Spectators should be able to read a team's number from the front of its robot. The number goes on a flat surface across two upright posts, each 30 mm wide, with centres 440 mm apart. On each post's centre line there are two holes for 4.8 mm blind rivets, 835 and 992 mm above the floor. Side panels lie on the posts' outer faces, 470 mm apart, and run on forward past the number's surface.

Halfway between the posts an air cylinder, 53 mm thick, leans past. From 815 mm above the floor upward it stays at least 9.7 mm in front of the posts' faces; lower down it comes nearer. It moves as the robot works, and a 6 mm hose runs up beside it. While the robot's arm is down, its tubes hang in front of the surface too: two 25 mm thick, 114 mm to either side of the middle, and two that slant across further out. The surface carries no load beyond knocks during indoor matches, and every gram counts against a weight limit. One is made a year.

A flat sheet is enough, and the cylinder decides how thick it may be. At 3 mm it leaves 6.7 mm of air.

I choose black ABS. It takes knocks without staying dented and gives light numerals a dark ground. From straight ahead the cylinder always hides a strip 53 mm wide down the middle, so the numerals must stand to either side of it. With the arm down, its tubes would cross them there. Between the cylinder and the nearer tube on each side there are 75 mm, so the numerals must fit in there, with strokes well over the 6 mm of the hose. The panel weighs about 0.29 kg; the same sheet in aluminium would weigh 0.75 kg.

The side panels are 470 mm apart, so a sheet as wide as that would have no play between them and might jam. I make it 468 mm wide, which gives 1 mm of play at each end. It ends just short of the posts' outer faces, so no edge sticks out to catch. The height of 197 mm leaves 20 mm of sheet above and below the rivets, and there are 14 mm at the sides.

The four holes are 4.9 mm. A router cuts them with the outline in one clamping, so a single panel needs no tool of its own. A laser would melt the edges of ABS and give off poisonous fumes. The corners have a 2 mm radius.

CAD program (build123d, mm):

```python
"""Banner, drawn lying flat: x runs across from halfway between the posts, y is the height above the floor, z points forward from the posts' faces."""

from build123d import *

RIVET_HOLE = 4.9
SHEET = 3
INNER_Y = 235
POST_D = 30
POST_Y = INNER_Y - POST_D / 2
BANNER_BOTTOM, BANNER_TOP, BANNER_RIVETS_Z = 815, 1012, (835, 992)
BANNER_PLAY = 1  # at each end, to the side panel
SIDES = (-1, 1)

with BuildPart() as banner:
    with BuildSketch():
        with Locations((0, (BANNER_BOTTOM + BANNER_TOP) / 2)):
            RectangleRounded(2 * (INNER_Y - BANNER_PLAY), BANNER_TOP - BANNER_BOTTOM, 2)
        with Locations(*[(s * POST_Y, z) for s in SIDES for z in BANNER_RIVETS_Z]):
            Circle(RIVET_HOLE / 2, mode=Mode.SUBTRACT)
    extrude(amount=SHEET)

result = banner.part
```
